The wing of a hand-held light sculpture ends in two bands of springy plastic strips, which spread unless something gathers them. This part does that, and can be seen from all round.

Datum: the middle of the part, in its own plane, Y up.

- Both bands are 0.5 mm thick and cross the plane at X -12.45 and +12.45, parallel to Y.
- One reaches from Y -32 to +14, the other from Y -32 to +6.5.
- They converge outward, each about 15 degrees off square to the plane.
- The part must stay where it is put when the wing is waved at 2 g, yet slide on and off by hand.
- It should be translucent and light, as it rides far out on the wing.
- Needed: three a year.

Friction is enough to hold a plate that weighs a few grams, so there is no catch. I laser-cut a flat piece of 0.5 mm frosted PET with two slits at X ±12.45. Each slit is 0.4 mm wide, 0.1 mm less than the band, so its lips are pushed apart and grip.

The slits are 80 mm long, though the longer band takes only 46 mm. Long lips are softer, which lets the plate slide on by hand, and the strips are easier to feed in.

The outline is a long hexagon, 100 mm high, 58 mm wide in the middle and 38 mm at the ends. It leaves 10 mm beyond each slit's end and at least 8 mm beside it. The four end corners are rounded to 1 mm for the hand.

The part in FreeCAD (millimetres):

```python
"""Keeper."""

import math
import FreeCAD as App
import Part
from FreeCAD import Vector

SHEET = 0.5  # thickness of the frosted sheet
HALF = SHEET / 2
CORNER_R = 1  # on the stiffer corners that a hand meets
LOOP_R = 24
WALL_RUN, WALL_ANGLE, WALL_SKEW = 10, 104, -4.5  # the wing's rolled bend, of radius LOOP_R
KEEPER_L, KEEPER_END, KEEPER_MID = 100, 38, 58
KEEPER_OUT, KEEPER_DOWN = 121, 24  # this part's place, outward from the middle of the wing's blank and below it
KEEPER_SLIT_L, KEEPER_SLIT_W = 80, 0.4  # narrower than the sheet, so that its lips grip the band

# The band is the flat of the wing beyond its bend
BAND_TURN = App.Rotation(Vector(0, 0, 1), -WALL_SKEW) * App.Rotation(Vector(0, 1, 0), -WALL_ANGLE)
BAND_NORMAL = BAND_TURN.multVec(Vector(0, 0, 1))
BAND_ORIGIN = Vector(WALL_RUN, 0, LOOP_R) - BAND_NORMAL * LOOP_R
KEEPER = Vector(0, -KEEPER_DOWN, KEEPER_OUT)
KEEPER_SLIT_X = (BAND_ORIGIN - KEEPER).dot(BAND_NORMAL) / BAND_NORMAL.x


def keeper_blank():
    outline = Part.makePolygon([
        Vector(KEEPER_MID / 2, 0, -HALF),
        Vector(KEEPER_END / 2, KEEPER_L / 2, -HALF),
        Vector(-KEEPER_END / 2, KEEPER_L / 2, -HALF),
        Vector(-KEEPER_MID / 2, 0, -HALF),
        Vector(-KEEPER_END / 2, -KEEPER_L / 2, -HALF),
        Vector(KEEPER_END / 2, -KEEPER_L / 2, -HALF),
        Vector(KEEPER_MID / 2, 0, -HALF),
    ])
    blank = Part.Face(outline).extrude(Vector(0, 0, SHEET))
    corners = [e for e in blank.Edges
               if abs(e.CenterOfMass.z) < HALF / 2 and abs(e.CenterOfMass.y) > 1]
    return blank.makeFillet(CORNER_R, corners)


def keeper_slit(x):
    """A cutter for the round-ended slit at x, along y."""
    r = KEEPER_SLIT_W / 2
    y = KEEPER_SLIT_L / 2 - r
    z = -SHEET
    a, b = Vector(x + r, -y, z), Vector(x + r, y, z)
    c, d = Vector(x - r, y, z), Vector(x - r, -y, z)
    outline = Part.Wire([
        Part.LineSegment(a, b).toShape(),
        Part.Arc(b, Vector(x, y + r, z), c).toShape(),
        Part.LineSegment(c, d).toShape(),
        Part.Arc(d, Vector(x, -y - r, z), a).toShape(),
    ])
    return Part.Face(outline).extrude(Vector(0, 0, 2 * SHEET))


keeper = keeper_blank()
for side in (-1, 1):
    keeper = keeper.cut(keeper_slit(side * KEEPER_SLIT_X))

result = keeper
Part.show(result)
```
